The hollow foot of an industrial robot is open underneath, and this part closes it against dust and coolant while about 10 kg of cables lie on top of it. It sits in a round recess, 700 mm across and 12 mm deep from the floor, whose land runs in to a 644 mm opening and has twelve M6 threads on a 670 mm circle, the first at 15°. A gasket takes up 2.4 mm between the two, and nothing may touch the concrete. Yearly need: 60.

A flat disc does this job, so it is laser cut from 3 mm mild steel and powder coated against the coolant. At 692 mm across it drops into the 700 mm recess with 4 mm all round. Twelve 6.6 mm holes match the threads.

Depth settles the thickness. Gasket, sheet and a button head 3.3 mm high add up to 8.7 mm, which leaves 3.3 mm above the floor. Held only at its rim, the disc sags about 0.8 mm under its own 9 kg and the cables, so it stays clear. It needs no ribs or bends.

The model, in build123d:

```python
"""Floor cover."""

import math
from collections import namedtuple
from build123d import *

LEAD = 1  # lead-in of seats and spigots
CAST_BREAK = 1
BREAK_RUN = 0.5
DOOR = (310, 128)
PLUG_PLATE = (440, 132)
PANEL_RIM = 20
FLOOR_COVER = (692, 3)
FLOOR_SCREW_R = 335
FLOOR_GASKET = (648, 3, 2.4)
GLAND_PLATE = [(-120, 438, 24), (196, 438, 24), (196, 545, 30), (20, 622, 200), (-120, 636, 6)]
GLAND_SCREWS, GROMMETS, GROMMET_HOLE = [(-20, 452), (100, 452), (-102, 545), (-60, 608), (110, 562)], [(168, 504), (168, 468)], 25
WRIST_MODULE = 2.5
PINION_TEETH = 28
IDLER_TEETH = 76
TILT_TEETH = 60
HATCH_R = 76
HATCH_SPAN = 27
HATCH_SCREWS = [(-91, 0), (91, 0)] + [(x, z) for x in (-45, 45) for z in (-61, 61)]
PRONG_R = 165
IDLER_X = WRIST_MODULE * (TILT_TEETH + IDLER_TEETH) / 2
TILT_MOTOR_X = IDLER_X + WRIST_MODULE * (IDLER_TEETH + PINION_TEETH) / 2
TILT_DISC_R = 160
NECK_X = -96
BIG_WASHER, SMALL_WASHER = (50, 13.5, 6), (32, 9, 4)
BOARD_HOLES = [(x, y) for x in (-65, 0, 65) for y in (-22, 22)]
BOARD_CENTRE = (-40, 12)
BUTTON_HOLE, BUTTON_SPOTS = 16.2, [(x, -31) for x in (-115, *range(-70, 61, 26))]  # the enable button, then one for each brake
Socket = namedtuple("Socket", "x length width screws")  # heavy-duty connectors 24 B and 10 B: the panel's cut-out, and the span of the screws
POWER_SOCKET, WRIST_SOCKET, SIGNAL_SOCKET = SOCKETS = Socket(-125, 112, 36, (130, 32)), Socket(0, 65, 36, (83, 32)), Socket(125, 112, 36, (130, 32))
EARTH_STUD = (-52, 37)
CABLE_D = {"large": 16, "small": 11, "signal": 8}
CLAMP = (84, 30, 32)
CLAMP_SCREW = 32
CLAMP_SLOT, LANE = (12, 8.8), 15  # two halves squeeze a power and an encoder cable, 19 together, in each slot
CLEAR = {3: 3.4, 4: 4.5, 5: 5.5, 6: 6.6, 8: 9, 10: 11, 12: 13.5, 16: 17.5, 20: 22}
HIGH = (Align.CENTER, Align.CENTER, Align.MAX)
UP = (0, 0, 1)
DOWN = (0, 0, -1)


def polar(r, angle):
    return r * math.cos(math.radians(angle)), r * math.sin(math.radians(angle))


def ring(count, r, start=0.0):
    return [polar(r, start + 360 * k / count) for k in range(count)]


def on(origin, normal):
    """A face's plane. Its own x is the piece's x, or y on faces that look along x."""
    return Plane(origin, x_dir=(0, 1, 0) if abs(normal[0]) == 1 else (1, 0, 0), z_dir=normal)


def joined(arcs):
    """A face from (start, heading, end) arcs with straight lines between them."""
    edges = []
    for (start, heading, end), (following, _, _) in zip(arcs, arcs[1:] + arcs[:1]):
        if (end - start).length > 1e-6:
            edges.append(Edge.make_tangent_arc(start, heading, end))
        edges.append(Edge.make_line(end, following))
    return Face(Wire(edges))


def rounded(corners, radius=0):
    """A polygon whose corners (x, y) or (x, y, radius) are rounded."""
    points, arcs = [Vector(c[0], c[1]) for c in corners], []
    for k, corner in enumerate(corners):
        a, b = (points[k - 1] - points[k]).normalized(), (points[(k + 1) % len(points)] - points[k]).normalized()
        reach = (corner[2] if len(corner) > 2 else radius) / math.tan(math.radians(a.get_angle(b)) / 2)
        arcs.append((points[k] + a * reach, -a, points[k] + b * reach))
    return joined(arcs)


def belt(*circles):
    """The outline of a belt round circles (x, y, radius), counter-clockwise."""
    normals = []
    for (x0, y0, r0), (x1, y1, r1) in zip(circles, circles[1:] + circles[:1]):
        way = Vector(x1 - x0, y1 - y0)
        lean, way = (r0 - r1) / way.length, way.normalized()
        normals.append(way * lean + Vector(way.Y, -way.X) * math.sqrt(1 - lean * lean))
    return joined([(Vector(x, y) + normals[k - 1] * r, Vector(-normals[k - 1].Y, normals[k - 1].X), Vector(x, y) + normals[k] * r) for k, (x, y, r) in enumerate(circles)])


def oblong(x0, x1, y0, y1, radius=0):
    return rounded([(x0, y0), (x1, y0), (x1, y1), (x0, y1)], radius)


def centred(length, width, radius):
    return oblong(-length / 2, length / 2, -width / 2, width / 2, radius)


def disc(x, y, r):
    return Face(Wire.make_circle(r, Plane((x, y, 0))))


def slab(outline, axis, a, b, edge=0):
    """An outline on the two other axes, extruded from a to b along "x", "y" or "z", with rounded rims."""
    a, b = sorted((a, b))
    plane = {"x": Plane.YZ.offset(a), "y": Plane.XZ.offset(-b), "z": Plane.XY.offset(a)}[axis]
    with BuildPart() as part:
        extrude(plane * outline, amount=b - a, dir=plane.z_dir)
        if edge:
            ends = part.faces().filter_by(plane).sort_by(Axis(plane.origin, plane.z_dir))
            fillet(ends[0].edges() + ends[-1].edges(), edge)
    return part.part


def turned(profile, plane=Plane.XY):
    """A profile of (radius, height) or (radius, height, corner radius), revolved about the plane's normal."""
    with BuildPart() as part:
        revolve(Plane(plane.origin, plane.x_dir, -plane.y_dir) * rounded(profile), Axis(plane.origin, plane.z_dir))
    return part.part


def tube(bore, outside, a, b, plane=Plane.XY):
    return turned([(bore / 2, a), (outside / 2, a), (outside / 2, b), (bore / 2, b)], plane)


PAD_CORNER, HEADROOM, OVERRUN = 10, 9, 3
Facing = namedtuple("Facing", "plane outer inner", defaults=[0])
Pad = namedtuple("Pad", "plane length width over", defaults=[HEADROOM])
Bore = namedtuple("Bore", "plane d depth cored lead", defaults=[0, LEAD])
Spigot = namedtuple("Spigot", "plane d height around lead", defaults=[LEAD])
Slot = namedtuple("Slot", "plane width depth length")  # along the plane's y, open at both ends
Undercut = namedtuple("Undercut", "plane outer inner cutter")  # the back of a flange, where bolt heads bear; cutter: a disc's diameter, width and neck
Holes = namedtuple("Holes", "plane spots d depth kind well pitch lead", defaults=["drill", None, None, 0])  # kind: drill, tap, ream, sink or hold; well: counterbore (d, depth); lead: chamfer at the mouth
Rim = namedtuple("Rim", "plane d size", defaults=[CAST_BREAK])  # the chamfer round a round face
Border = namedtuple("Border", "plane outline size inside", defaults=[CAST_BREAK, False])  # the chamfer round any other face, or inside a pocket's mouth


def mouth_d(holes):
    return holes.well[0] if holes.well else holes.d


def border_path(cut):
    """The way of the chamfer cutter's point."""
    return cut.outline.outer_wire().offset_2d(-BREAK_RUN if cut.inside else BREAK_RUN, Kind.INTERSECTION)


def border_chip(cut):
    depth = cut.size + BREAK_RUN
    floor = cut.plane.offset(-depth) * Face(border_path(cut))
    with BuildPart() as chip:
        if not cut.inside:
            extrude(floor, amount=depth, dir=cut.plane.z_dir)
        extrude(floor, amount=depth, dir=cut.plane.z_dir, taper=-45 if cut.inside else 45, mode=Mode.ADD if cut.inside else Mode.SUBTRACT)
    return chip.part


def machine(cuts):
    """Cuts the features into the part that is being built."""
    for cut in cuts.values():
        if isinstance(cut, Facing):
            r = max(cut.inner / 2 - OVERRUN, 0)
            add(turned([(r, 0), (cut.outer / 2, 0), (cut.outer / 2, HEADROOM), (r, HEADROOM)], cut.plane), mode=Mode.SUBTRACT)
        elif isinstance(cut, Pad):
            extrude(cut.plane * oblong(-cut.length / 2, cut.length / 2, -cut.width / 2, cut.width / 2, PAD_CORNER), amount=cut.over, dir=cut.plane.z_dir, mode=Mode.SUBTRACT)
        elif isinstance(cut, Slot):
            with Locations(cut.plane):
                Box(cut.width, cut.length, cut.depth, align=HIGH, mode=Mode.SUBTRACT)
        elif isinstance(cut, Undercut):
            add(tube(cut.inner, cut.outer, 0, cut.cutter[1], cut.plane), mode=Mode.SUBTRACT)
        elif isinstance(cut, Bore):
            r = cut.d / 2
            mouth = [(r, -cut.lead), (r + cut.lead, 0)] if cut.lead else [(r, 0)]
            add(turned([(0, -cut.depth), (r, -cut.depth), *mouth, (0, 0)], cut.plane), mode=Mode.SUBTRACT)
        elif isinstance(cut, Spigot):
            r = cut.d / 2
            add(turned([(r, -cut.height), (cut.around / 2, -cut.height), (cut.around / 2, HEADROOM), (r - cut.lead, HEADROOM), (r - cut.lead, 0), (r, -cut.lead)], cut.plane), mode=Mode.SUBTRACT)
        elif isinstance(cut, Rim):
            r = cut.d / 2
            add(turned([(r - cut.size, 0), (r + BREAK_RUN, -cut.size - BREAK_RUN), (r + BREAK_RUN, 0)], cut.plane), mode=Mode.SUBTRACT)
        elif isinstance(cut, Border):
            add(border_chip(cut), mode=Mode.SUBTRACT)
        else:
            with Locations(*places(cut)):
                Cylinder(cut.d / 2, cut.depth, align=HIGH, mode=Mode.SUBTRACT)
                if cut.lead:
                    Cone(mouth_d(cut) / 2 - BREAK_RUN, mouth_d(cut) / 2 + cut.lead, cut.lead + BREAK_RUN, align=HIGH, mode=Mode.SUBTRACT)
                if cut.kind == "sink":
                    Cone(cut.d / 2, cut.well / 2, (cut.well - cut.d) / 2, align=HIGH, mode=Mode.SUBTRACT)
                elif cut.well:
                    Cylinder(cut.well[0] / 2, cut.well[1], align=HIGH, mode=Mode.SUBTRACT)
                if cut.kind == "hold":
                    with Locations((0, 0, -cut.well[1])):
                        Cone(1, cut.well[0] / 2, 0.6 * (cut.well[0] / 2 - 1), align=HIGH, mode=Mode.SUBTRACT)


def places(holes, lift=0.0, frame=Location()):
    """Where the screws of these holes stand, their heads lifted from the plane."""
    return [frame * holes.plane.location * Pos(x, y, lift) for x, y in holes.spots]


def finished(blank, cuts):
    with BuildPart() as part:
        add(blank)
        machine(cuts)
    return part.part


def panel_screws(size):
    return [(k * (size[0] / 2 - 10), s * (size[1] / 2 - 10)) for k in (-1, 0, 1) for s in (-1, 1)]


FLOOR_SCREWS = ring(12, FLOOR_SCREW_R, 15)


def hatch(r):
    return belt((-HATCH_SPAN, 0, r), (HATCH_SPAN, 0, r))


GEAR_COVER_SCREWS = [polar(146, a) for a in (80, 113, 146, 180, 214, 247, 280)] + [(x, s * z) for x, z in ((110, 132), (195, 118), (290, 100), (362, 52)) for s in (-1, 1)]


def prong(inset=0):
    return belt((0, 0, PRONG_R - inset), (280, 0, 118 - inset))


def gear_room():
    return belt((0, 0, 122), (IDLER_X, -4, 99), (TILT_MOTOR_X, 0, 50), (IDLER_X, 4, 99))


TILT_COVER_SCREWS = [polar(136, a) for a in (-112, -45, 45, 112)]
CLAMP_CUTS = {
    **{f"slot {k + 2}": Slot(on((k * LANE, 0, 0), DOWN), *CLAMP_SLOT, CLAMP[1]) for k in (-1, 0, 1)},
    "screw holes": Holes(on((0, 0, CLAMP[2]), UP), [(-CLAMP_SCREW, 0), (CLAMP_SCREW, 0)], CLEAR[8], CLAMP[2]),
}


def pierced(outline, *groups):
    return outline - [disc(x, y, d / 2) for spots, d in groups for x, y in spots]


def panel(size):
    return pierced(centred(*size, 8), (panel_screws(size), CLEAR[6]))


def panel_gasket(size):
    return panel(size) - centred(size[0] - 2 * PANEL_RIM, size[1] - 2 * PANEL_RIM, 8)


def moved(spots, dx, dy):
    return [(x + dx, y + dy) for x, y in spots]


def grommet_slots():
    """Open to the rear, so that the cables are laid in with their plugs on."""
    return [oblong(x, x + 60, z - d / 2 - 0.5, z + d / 2 + 0.5) for (x, z), d in zip(GROMMETS, (CABLE_D["large"], CABLE_D["signal"]))]


BOARD_SPOTS = moved(BOARD_HOLES, *BOARD_CENTRE)
FLATS = {
    "door": lambda: pierced(panel(DOOR), (BOARD_SPOTS, 4.2), (BUTTON_SPOTS, BUTTON_HOLE)),
    "door gasket": lambda: panel_gasket(DOOR),
    "plug plate": lambda: pierced(panel(PLUG_PLATE), ([EARTH_STUD], CLEAR[8])) - [Pos(socket.x, 0) * centred(socket.length, socket.width, 3) for socket in SOCKETS],
    "plug gasket": lambda: panel_gasket(PLUG_PLATE),
    "floor cover": lambda: pierced(disc(0, 0, FLOOR_COVER[0] / 2), (FLOOR_SCREWS, CLEAR[6])),
    "floor gasket": lambda: pierced(disc(0, 0, FLOOR_COVER[0] / 2), (FLOOR_SCREWS, CLEAR[6]), ([(0, 0)], FLOOR_GASKET[0])),
    "hatch cover": lambda: pierced(hatch(HATCH_R), (HATCH_SCREWS, CLEAR[6])),
    "gear cover": lambda: pierced(prong(6), (GEAR_COVER_SCREWS, CLEAR[6])),
    "gear gasket": lambda: pierced(prong(6), (GEAR_COVER_SCREWS, CLEAR[6])) - gear_room(),
    "tilt cover": lambda: pierced(disc(0, 0, TILT_DISC_R - 3) & oblong(NECK_X + 8, 200, -200, 200), (TILT_COVER_SCREWS, CLEAR[6])),
    "gland plate": lambda: pierced(rounded(GLAND_PLATE), (GLAND_SCREWS, CLEAR[5]), (GROMMETS, GROMMET_HOLE)) - grommet_slots(),
    "clamp plate": lambda: pierced(centred(*CLAMP[:2], 3), (CLAMP_CUTS["screw holes"].spots, CLEAR[8])),
    "pin washer": lambda: pierced(disc(0, 0, BIG_WASHER[0] / 2), ([(0, 0)], BIG_WASHER[1])),
    "gear washer": lambda: pierced(disc(0, 0, SMALL_WASHER[0] / 2), ([(0, 0)], SMALL_WASHER[1])),
}
name = "floor cover"
thickness = FLOOR_COVER[1]
cuts = None

result = finished(slab(FLATS[name](), "z", 0, thickness), cuts or {})
```
